An upright housing beside the oven's door holds the control panel and mains switch. Positions are (across, up) in mm from the cabinet's left side and the door's lower edge.

The door begins 117 across and ends 575 up. Its face stands 50 in front of the cabinet's frame; the two faces line up. The control bezel, 87 × 146, with a 78 × 138 board behind it, is centred at (57.5, 420). The switch, with a 19 × 22 body, is at (57.5, 87).

The frame has 5 mm holes for M4 at (24, 32) and (60, 32), reached from behind, and a 12 mm hole for an earth stud at (42, 16). A separate cap, rounded 22, closes the top and its left corner above 553, and holds the upper end.

Mains wiring runs inside. 1,000 a year.

The frame closes the back, so the housing can be a channel, open to the rear for fitting and wiring. It is 1 mm DC01 steel, laser-cut, folded and powder-coated. It is 115 mm wide, which leaves 2 mm to the door, and 50 mm deep, so that the faces line up.

At the bottom the front continues as a foot, folded back just below the sides and then up between them into a 40 mm lip against the frame. The lip takes two M4 studs, nutted from behind, so no screw shows. A third stud below them earths the housing, which mains wiring requires.

The panel opening is 79 × 139 mm, 0.5 mm larger than the board all round. The bezel hides its edge by 4 mm at the sides and 3.5 mm above and below. The switch opening has 0.3 mm of play. Under it is a 66 × 4 mm slot.

The left side stops at 553 mm, where the cap takes over. The front's corner there is rounded by 22 mm to suit.

The part in FreeCAD (millimetres):

```python
"""Column.

x runs across from the cabinet's left side. z is 70 at the door's lower edge, so z = up + 70.
y is 0 at the frame's face and -50 at the housing's front.
"""

import FreeCAD as App
import Part
from FreeCAD import Vector

T = 1
TOP = 645
CORNER = 22
SEAM_LOW = 70
DOOR_OUT = -50
COLUMN_W, COLUMN_LIP = 115, 40
COLUMN_X = COLUMN_W / 2
BEZEL_Z = 490
BOARD_W = 78
BOARD_H = 138
ROCKER_Z, ROCKER_W, ROCKER_H, COLUMN_SLOT_Z = 157, 19, 22, 106
WIRE_X = 36

STUDS = [(WIRE_X + 6, SEAM_LOW + 16)]
COLUMN_STUDS = [(x, SEAM_LOW + COLUMN_LIP - 8) for x in (24, 60)]


def line(a, b):
    return Part.LineSegment(a, b).toShape()


def bent(points, radius):
    """Edges along the points, each square corner rounded."""
    edges, start = [], points[0]
    for before, p, after in zip(points, points[1:], points[2:]):
        u, v = (before - p).normalize(), (after - p).normalize()
        a, b = p + u * radius, p + v * radius
        middle = p + (u + v) * radius - (u + v).normalize() * radius
        edges += [line(start, a), Part.Arc(a, middle, b).toShape()]
        start = b
    return edges + [line(start, points[-1])]


def fold(points, t, along):
    """Sheet folded square along the points, its metal on their left; the inside radius is one thickness."""
    axis = Vector(along).normalize()
    normals = [Vector(), *(axis.cross(b - a).normalize() for a, b in zip(points, points[1:])), Vector()]
    back = [p + (a + b) * t for p, a, b in zip(points, normals, normals[1:])]
    edges = bent(points, 2 * t) + [line(points[-1], back[-1])]
    edges += bent(back[::-1], t) + [line(back[0], points[0])]
    return Part.Face(Part.Wire(edges)).extrude(along)


def cutter(x, z, w, h):
    """Block through the front sheet, centred on x and z."""
    return Part.makeBox(w, 3 * T, h, Vector(x - w / 2, DOOR_OUT - T, z - h / 2))


low = SEAM_LOW + 2 * T
column = fold([Vector(0, 0, low), Vector(0, DOOR_OUT, low), Vector(COLUMN_W, DOOR_OUT, low), Vector(COLUMN_W, 0, low)],
              T, Vector(0, 0, TOP - low))

# rounded top corner of the front
column = column.cut(Part.makeBox(CORNER + 2 * T, -DOOR_OUT, CORNER, Vector(0, DOOR_OUT, TOP - CORNER)))
centre = Vector(CORNER + 2 * T, DOOR_OUT, TOP - CORNER)
left, top = centre + Vector(-CORNER, 0, 0), centre + Vector(0, 0, CORNER)
middle = centre + Vector(-1, 0, 1).normalize() * CORNER
corner = Part.Face(Part.Wire([line(centre, left), Part.Arc(left, middle, top).toShape(), line(top, centre)]))
corner = corner.extrude(Vector(0, T, 0))

# bottom and its lip
x = 2 * T
bottom = fold([Vector(x, DOOR_OUT, low + 5), Vector(x, DOOR_OUT, SEAM_LOW), Vector(x, 0, SEAM_LOW),
               Vector(x, 0, SEAM_LOW + COLUMN_LIP)], T, Vector(COLUMN_W - 4 * T, 0, 0))
column = column.multiFuse([corner, bottom]).removeSplitter()

bezel = cutter(COLUMN_X, BEZEL_Z, BOARD_W + 1, BOARD_H + 1)
bezel = bezel.makeFillet(1, [e for e in bezel.Edges if abs(e.Length - 3 * T) < 1e-6])
rocker = cutter(COLUMN_X, ROCKER_Z, ROCKER_W + 0.3, ROCKER_H + 0.3)  # 19 x 22 switch body, with 0.3 play
slot = cutter(COLUMN_X, COLUMN_SLOT_Z, 66 - 4, 4).multiFuse([
    Part.makeCylinder(4 / 2, 3 * T, Vector(COLUMN_X + dx, DOOR_OUT - T, COLUMN_SLOT_Z), Vector(0, 1, 0))
    for dx in (-(66 - 4) / 2, (66 - 4) / 2)
]).removeSplitter()
holes = [Part.makeCylinder(4 / 2, 3 * T, Vector(x, -2 * T, z), Vector(0, 1, 0)) for x, z in STUDS + COLUMN_STUDS]

for tool in [bezel, rocker, slot, *holes]:
    column = column.cut(tool)

result = column.removeSplitter()
Part.show(result)
```
